Each corner of a machine's welded base rests on an M20 levelling screw. The base is made of rectangular tube with a 4.76 mm wall, too thin to hold that thread. This part gives the screw its thread.

- Fits a 36 mm hole in the tube's underside.
- Passes 5 kN from the tube to the screw, for years and without loosening.
- An M20 locknut, 30 mm across flats, tightens against it from below.
- Room, measured from the tube's underside: 53 mm down to the floor plate, of which the nut needs 10 and levelling another 10; 96 mm up to the top of the tube's inside.
- The tube is S235 and is painted after welding.
- Four to a machine, 160 a year.

The load should reach the screw without hanging on a weld. A 50 mm collar, 6 mm thick, therefore lies under the tube, and the tube presses on it. Inside the collar's chamfer, the ring between 48.8 and 36 mm is 853 mm², so 5 kN makes about 6 MPa. The weld keeps the boss in place, stops it turning and takes any lift.

A spigot of 35.7 mm enters the 36 mm hole and centres the boss for welding. With the collar the boss is 30 mm long, which gives 1.5 diameters of M20 thread, and there is nearly 8 mm of wall round it. The collar's flat underside is wider than the locknut's corners.

S235 welds to the tube without preheating. The piece is turned from bar in one holding and tapped through.

CAD program (build123d, mm):

```python
"""Foot boss. z = 0 is the collar's underside, 6 below the tube's underside; the spigot points up."""

from build123d import *

EDGE = 0.6  # lead-in chamfer on turned pieces
BOSS_D, BOSS_COLLAR, BOSS_SPIGOT_D, BOSS_L = 50, 6, 36, 30


def stepped(outside, inside=(), edge=EDGE):
    """Half the section of a turned piece about Z. Each step is (diameter, z where it ends), from z = 0; outer corners are chamfered."""
    def stairs(steps):
        starts = [0] + [z for _, z in steps[:-1]]
        return [(d / 2, z) for (d, end), start in zip(steps, starts) for z in (start, end)]

    ring = stairs(outside) + stairs(inside or [(0, outside[-1][1])])[::-1]
    points = []
    for a, b, c in zip(ring[-1:] + ring[:-1], ring, ring[1:] + ring[:1]):
        back, on = Vector(a) - Vector(b), Vector(c) - Vector(b)
        if b[0] > 0 and on.cross(back).Z > 0:
            size = min(edge, round(min(back.length, on.length) / 2.5, 1))
            points += [Vector(b) + back.normalized() * size, Vector(b) + on.normalized() * size]
        else:
            points.append(Vector(b))
    return Plane.XZ * Face(Wire.make_polygon(points))


with BuildPart() as boss:
    revolve(stepped([(BOSS_D, BOSS_COLLAR), (BOSS_SPIGOT_D - 0.3, BOSS_L)]), Axis.Z)
    Hole(20 / 2)

result = boss.part
```
